This part carries two folding blades on top of a drone's motor; a separate top plate closes it.

- Datum: motor axis and the bell's top face, flat to 22 mm radius and falling slightly beyond.
- A 12 mm spigot stands 4 mm proud. Four M4 threads lie at 8 and 11 mm from the axis.
- The blades turn on upright M6 bolts, 32 mm to each side. Their roots are 10 mm thick and 15 mm in radius, with a 1 mm washer above and below. The shanks are 29 mm wide.
- Under each bolt goes a lock nut 7 mm high, and the bolt's end stands 3 mm out of it.
- The blades must fold at least 90 degrees either way, and no further than about 110.
- Loads: 190 N of thrust, 9.5 N m, and 2.3 kN of outward pull per blade at 3,100 rpm, half of it on the top plate.
- Outdoors, wet; 800 a year.

The hub spins at 3,100 rpm and must run true, so foot, lower plate and middle post are milled from one block of 6061 in two set-ups.

The foot is 36 mm across and 10 mm high. That makes room under the plate for the 7 mm lock nuts and the 3 mm of bolt below them. The bolts' ends clear the bell, which falls away there, by a little under 1 mm. A 12.05 mm bore centres it on the spigot, with a chamfer to start it.

The post is 12 mm high, the blade root with its two washers, and takes the four screws. It measures 28 mm along the blades' line, so a root clears it by 3 mm, and 36 mm across. Its corners stop a folding shank at about 100 degrees.

The plate is 4 mm thick. Half the pull, 1.15 kN, runs through 24.6 x 4 mm beside the bolt hole, 12 MPa. Outside the hole 9.7 mm of metal remain.

The model, in CadQuery:

```python
"""Propeller hub."""

import cadquery as cq

CLEAR_M4 = 4.5
CLEAR_M6 = 6.6
SHAFT_D = 12
HUB_FOOT_H, HUB_T, HUB_W, HUB_POST, HUB_HOLES = 10, 4, 36, 28, (16, 22)
BLADE_AT = 32
BLADE_ROOT_T = 10
BLADE_WASHER_T = 1
HUB_GAP = BLADE_ROOT_T + 2 * BLADE_WASHER_T
BOTH = (-1, 1)


def mirrored(half):
    """The right half of an outline, and its mirror image."""
    return [*half, *[(-p[0], *p[1:]) for p in half[::-1] if p[0]]]


BLADE_PINS = [(s * BLADE_AT, 0) for s in BOTH]


def hub_plate():
    outline = mirrored([(HUB_POST / 2 + 6, -HUB_W / 2), (BLADE_AT + 13, -13), (BLADE_AT + 13, 13), (HUB_POST / 2 + 6, HUB_W / 2)])
    return (
        cq.Workplane("XY", origin=(0, 0, HUB_FOOT_H))
        .polyline(outline)
        .close()
        .extrude(HUB_T)
        .edges("|Z and (>X or <X)")
        .fillet(11)
    )


post = cq.Workplane("XY", origin=(0, 0, HUB_FOOT_H + HUB_T)).rect(HUB_POST, HUB_W).extrude(HUB_GAP)

result = (
    cq.Workplane("XY")
    .circle(HUB_W / 2)
    .extrude(HUB_FOOT_H)
    .union(hub_plate())
    .union(post)
    .faces("<Z")
    .workplane(origin=(0, 0, 0))
    .cskHole(SHAFT_D + 0.05, SHAFT_D + 1.05, 90)
    .faces(">Z")
    .workplane(origin=(0, 0, 0))
    .rarray(*HUB_HOLES, 2, 2)
    .hole(CLEAR_M4)
    .faces(">Z")
    .workplane(origin=(0, 0, 0))
    .pushPoints(BLADE_PINS)
    .hole(CLEAR_M6)
)
```
